- Dry tub for a pool robot's motors and batteries, at 2.5 m depth (0.25 bar).
- Datum: the centre of the lid joint, z up, y along the robot.
- Two motors, 36 mm across, lie end to end on the y axis at z -26. Their caps seat at y ±60, with a 39.7 mm spigot, a 40 x 2 mm O-ring against the seat and four 3.2 mm holes 27.5 mm from the axis, 35 degrees above and below horizontal.
- Two battery packs, 37 wide, 35 high and 69 long, stand at x ±39.6.
- Flat lid on a 2.5 mm soft cord, with 3.2 mm holes at (±69, 0), (±69, ±33) and (±31.5, ±55).
- Hangs from four bosses at (±73, ±17), z 0; contents about 0.8 kg.
- Four 2 mm leads and two M3 electrodes enter through the floor. Two of the leads run along y under the floor, at x ±52, and must be held there. A leak test needs one more opening, which a 2.9 mm screw closes. This screw and the electrodes have bonded seals, 7.5 mm across, under their heads.
- Room down to z -60.
- 30,000 a year.

Everything that must stay dry goes into one moulding, so the only large joints are the lid and two motor caps. PC-ABS is tough and holds screws well. Walls are mostly 3 mm.

The room is 118 x 90 mm and 37 mm deep, which suits the packs. The motors hang lower than that, so a rounded trough follows them and the rest of the floor stays high. At each end a barrel with a 40 mm bore takes the cap's spigot, with four screw bosses around it.

The rim's groove is 1.95 mm deep and squeezes the cord by 22 percent. Ten lugs with long bosses stand outside it, so no lid screw pierces the seal. Four ears take the hanging screws.

Low ribs cradle the packs. The leads pass separate 2.1 mm holes into two cups under the floor, which are filled with resin. The electrodes have plain 3.1 mm holes, and a boss under the trough takes the test screw.

Pairs of prongs under the floor clip the two leads at x ±52, but as drawn they don't hold them surely. The gap at a seated lead is 1.96 mm, a pinch of only 0.04 mm, which the tolerances of lead and moulding can use up. Each prong must stand 0.15 mm closer to the lead (0.65 instead of 0.8 in lead_clip), which makes the gap 1.66 mm.

The mould parts under the flange, with a slide for each barrel.

The part in CadQuery (millimetres):

```python
"""Pod body. The sealed tub, with a barrel for each motor. The lid joint, z 0 in the brief, lies at z = 132 here; the robot's nose points to -y"""

import math
import cadquery as cq

DRAFT = 1
AXIS_Z, POD_WALL, POD_W, POD_L, POD_R, POD_FLOOR_Z, POD_RIM_Z, FLANGE_T, FLANGE_W = 106, 3, 118, 90, 12, 95, 132, 4, 7
BARREL_R = 24
BARREL_Y = 60
CORD_DEPTH = 1.95
LUG_W = 11
BONDED_SEAL = (3.6, 4.9, 7.5, 1)  # for M3: the bore of its lip, the bore and outside of its steel ring, and the ring's thickness
CAP_LUGS = [(27.5, a) for a in (35, 145, 215, 325)]
LID_LUGS = [(s * 69, y, -90 * s) for s in (1, -1) for y in (-33, 0, 33)] + [(s * 31.5, t * 55, 90 - 90 * t) for s in (1, -1) for t in (1, -1)]  # place, and the turn that points y outward
POD_EARS = [(s * 73, t * 17) for s in (1, -1) for t in (1, -1)]
ENTRIES, ELECTRODES, TEST_Z = [(-30, -40), (30, -40)], [(-30, 40.5), (30, 40.5)], 79
LEAD_D = 2
LEAD_PITCH = 3.4
POTTING_D = 8
POTTING_H = 9
POD_CLIPS = [(52, 30), (52, -14)]
CELL_D = 18.6
PACK_L = 69
PACK_X = 39.6
PILOT = 2.3
BOSS = 6.2
BIG_CLEAR = 3.9
ENDS = [cq.Location((0, 0, 0), (0, 0, 180)), cq.Location((0, 0, 0))]  # turn what is built at the tail to the nose, or leave it
LUGS = [cq.Location((x, y, 0), (0, 0, a)) for x, y, a in LID_LUGS]
ALONG_Y = cq.Location((0, 0, AXIS_Z), (-90, 0, 0))  # lays a shape built along z on the motors' axis


def tan(angle):
    return math.tan(math.radians(angle))


def peg(d, z0, z1, draft=DRAFT):
    """A boss or core pin: d across at z0, widening by its draft toward z1."""
    h = abs(z1 - z0)
    start, direction = cq.Vector(0, 0, z0), cq.Vector(0, 0, z1 - z0)
    if draft:
        return cq.Solid.makeCone(d / 2, d / 2 + h * tan(draft), h, start, direction)
    return cq.Solid.makeCylinder(d / 2, h, start, direction)


def rod(d, z0, z1):
    return peg(d, z0, z1, 0)


def pilot(d, mouth, floor):
    """A screw's cored hole, which has its size 4 mm behind the mouth."""
    return peg(d + 8 * tan(0.55), mouth, floor, -0.55)


def slab(w, l, r, z0, z1, draft=DRAFT):
    """A rib, pad or pocket: w by l with corners r at z0, widening by its draft toward z1."""
    wires = []
    for z, more in ((z0, 0), (z1, abs(z1 - z0) * tan(draft))):
        x, y = w / 2 + more, l / 2 + more
        corners = [cq.Vector(-x, -y, z), cq.Vector(x, -y, z), cq.Vector(x, y, z), cq.Vector(-x, y, z)]
        wire = cq.Wire.makePolygon(corners, close=True)
        wires.append(wire.fillet2D(r + more, wire.Vertices()) if r else wire)
    return cq.Solid.makeLoft(wires, True)


def at(places, shape):
    return cq.Workplane("XY").pushPoints(places).eachpoint(lambda loc: shape.moved(loc))


def pod_room(wall=0.0):
    """The dry room, with the trough under the motors; with a wall, the tub round it."""

    def taper(z):
        return slab(POD_W + 2 * wall, POD_L + 2 * wall, POD_R + wall, POD_RIM_Z, z, -DRAFT)

    trough = (
        cq.Workplane("XY", origin=(0, 0, 70))
        .box(80, 140, AXIS_Z - 4 - 70, centered=(True, True, False))
        .intersect(cq.Workplane(obj=rod(2 * (BARREL_R - 3.5 + wall), -BARREL_Y, BARREL_Y).moved(ALONG_Y)))
        .intersect(cq.Workplane(obj=taper(70)))
    )
    return cq.Workplane(obj=taper(POD_FLOOR_Z - wall)).union(trough)


def cord_path():
    middle = FLANGE_W / 2
    return POD_W + 2 * middle, POD_L + 2 * middle, POD_R + middle


def pod_flange(z):
    """The flange and its lugs, from the joint of tub and lid to z."""
    flange = slab(POD_W + 2 * FLANGE_W, POD_L + 2 * FLANGE_W, POD_R + FLANGE_W, POD_RIM_Z, z)
    lugs = at([lug * cq.Location((0, -2, 0)) for lug in LUGS], slab(LUG_W, 12, 2, POD_RIM_Z, z))
    return cq.Workplane(obj=flange).union(lugs)


def barrel_bore():
    r = BARREL_R - 4
    return (
        cq.Workplane("XY", origin=(0, 0, AXIS_Z))
        .polyline([(0, POD_L / 2 - 2), (r - 0.17, POD_L / 2 - 2), (r, BARREL_Y - 0.5), (r + 0.3, BARREL_Y), (0, BARREL_Y)])
        .close()
        .revolve(360, (0, 0, 0), (0, 1, 0))
    )


def cap_lugs(inset=0):
    """The places of the caps' screws on both barrels, moved inward by the inset."""
    return [
        end * ALONG_Y * cq.Location((0, 0, 0), (0, 0, a)) * cq.Location((radius - inset, 0, 0))
        for end in ENDS
        for radius, a in CAP_LUGS
    ]


def rounded_plate(w, l, r, z, h):
    return cq.Workplane("XY", origin=(0, 0, z)).rect(w, l).extrude(h).edges("|Z").fillet(r)


w, l, r = cord_path()
under, cup, boss = POD_FLOOR_Z - POD_WALL, POD_FLOOR_Z - POD_WALL - POTTING_H - 1, POD_RIM_Z - 13

# tub, flange and ears
pod = pod_room(POD_WALL).union(pod_flange(POD_RIM_Z - FLANGE_T))
pod = pod.union(at([(x - math.copysign(3, x), y) for x, y in POD_EARS], slab(15, 9, 3, POD_RIM_Z, POD_RIM_Z - FLANGE_T)))

# barrels, with the lugs of their caps
barrels = [end * ALONG_Y * cq.Location((0, 0, 0), (0, 0, CAP_LUGS[0][1])) for end in ENDS]
pod = pod.union(at(barrels, peg(2 * BARREL_R - 0.3, BARREL_Y, POD_L / 2 + 1, 0.6)))
pod = pod.union(at(cap_lugs(2), slab(BOSS + 3.8, BOSS - 0.2, 2.9, BARREL_Y, POD_L / 2 + 1, 0.6)))

# bosses of the lid's screws, potting cups, test port and lead clips
clips = [(s * x + t * (LEAD_D / 2 + 0.8), y) for x, y in POD_CLIPS for s in (1, -1) for t in (1, -1)]
pod = (
    pod.union(at(LUGS, peg(BOSS - 0.2, boss, POD_RIM_Z - 1, 0.6)))
    .union(at([lug * cq.Location((0, -4.5, 0)) for lug in LUGS], slab(1.6, 8, 0, boss + 1, POD_RIM_Z - 1)))
    .union(at(ENTRIES, peg(POTTING_D + 3.4, cup, under + 1)))
    .union(cq.Workplane(obj=peg(BONDED_SEAL[2] + 1, TEST_Z, AXIS_Z - BARREL_R + 2)))
    .union(at(clips, slab(1.5, 6, 0.5, under - 5, under + 1)))
)

# the room inside
pod = pod.cut(pod_room()).cut(at(ENDS, barrel_bore().val()))

# cradles of the packs
pod = pod.union(
    at([(s * (PACK_X + 5), t * (PACK_L / 2 + 1.3)) for s in (1, -1) for t in (1, -1)], slab(10, 1.6, 0, POD_FLOOR_Z + 8, POD_FLOOR_Z - 1))
).union(at([(s * (PACK_X - CELL_D - 0.9), 0) for s in (1, -1)], slab(1.4, 50, 0, POD_FLOOR_Z + 6, POD_FLOOR_Z - 1)))

# groove of the sealing cord
groove = rounded_plate(w + 3.3, l + 3.3, r + 1.65, POD_RIM_Z - CORD_DEPTH, CORD_DEPTH).cut(
    rounded_plate(w - 3.3, l - 3.3, r - 1.65, POD_RIM_Z - CORD_DEPTH, CORD_DEPTH)
)
pod = pod.cut(groove)

# holes
leads = [(x + s * LEAD_PITCH / 2, y) for x, y in ENTRIES for s in (1, -1)]
pod = (
    pod.cut(at(LUGS, pilot(PILOT, POD_RIM_Z, boss + 2)))
    .cut(at(POD_EARS, rod(BIG_CLEAR, POD_RIM_Z - FLANGE_T, POD_RIM_Z)))
    .cut(at(cap_lugs(), pilot(PILOT, BARREL_Y, BARREL_Y - 12)))
    .cut(at(ENTRIES, peg(POTTING_D, under, cup)))
    .cut(at(leads, rod(LEAD_D + 0.1, under, POD_FLOOR_Z)))  # the leads stop their holes against the resin
    .cut(at(ELECTRODES, rod(3.1, under, POD_FLOOR_Z)))
    .cut(cq.Workplane(obj=rod(PILOT, TEST_Z, POD_FLOOR_Z)))
)

result = pod
```
